An indoor robot's base has an upper and a lower deck board, and each needs a deep edge that hides the metal plate behind it and takes knocks from furniture at 0.5 m/s. The board's outline is 800 × 520 mm, with corners cut 50 × 50 mm in front and 160 × 60 mm behind (along × across) and rounded to 10 mm. Round its border runs a ledge 12.1 mm wide and 2 mm below the board's face; there the board is 10 mm thick, and the finished edge must be 40 mm deep. The metal plate begins at least 12.5 mm inside the outline. The edge rises from the lower board and hangs from the upper one. Two are needed a year.

Ledge and edge depth settle the height: 40 − 10 = 30 mm. I rout the rim as one closed ring from 30 mm plywood. Separate strips would need eight mitred joints, just where furniture hits.

The ring is 12 mm wide. That leaves 0.1 mm to the board's step, which locates it for gluing, and at least 0.5 mm to the metal plate. The glue face is about 290 cm², so it needs no screws.

The inner corners have the same 10 mm radius as the outer ones. A cutter of up to 20 mm can follow them, and the wall never falls below 12 mm. The outline is the same left and right, so the ring can be turned over and one drawing serves both decks.

CAD program (OpenSCAD, mm):

```openscad
// Deck rim.

$fn = 96;

CART_L = 800;
DECK_W = 520;
FRONT_CUT = [50, 50];  // the decks' corners, along and across
REAR_CUT = [160, 60];
DECK_R = 10;
RIM_H = 30;
RIM_W = 12;
eps = 0.01;

module deck_outline(inset = 0) {
    x = CART_L / 2;
    y = DECK_W / 2;
    side = [
        [-x, y - REAR_CUT[1]],
        [REAR_CUT[0] - x, y],
        [x - FRONT_CUT[0], y],
        [x, y - FRONT_CUT[1]]
    ];
    offset(r = DECK_R)
        offset(delta = -inset - DECK_R)
            polygon(concat(
                [for (p = side) [p[0], -p[1]]],
                [for (i = [len(side) - 1 : -1 : 0]) side[i]]
            ));
}

difference() {
    linear_extrude(RIM_H)
        deck_outline();
    translate([0, 0, -eps])
        linear_extrude(RIM_H + 2 * eps)
            deck_outline(RIM_W);
}
```
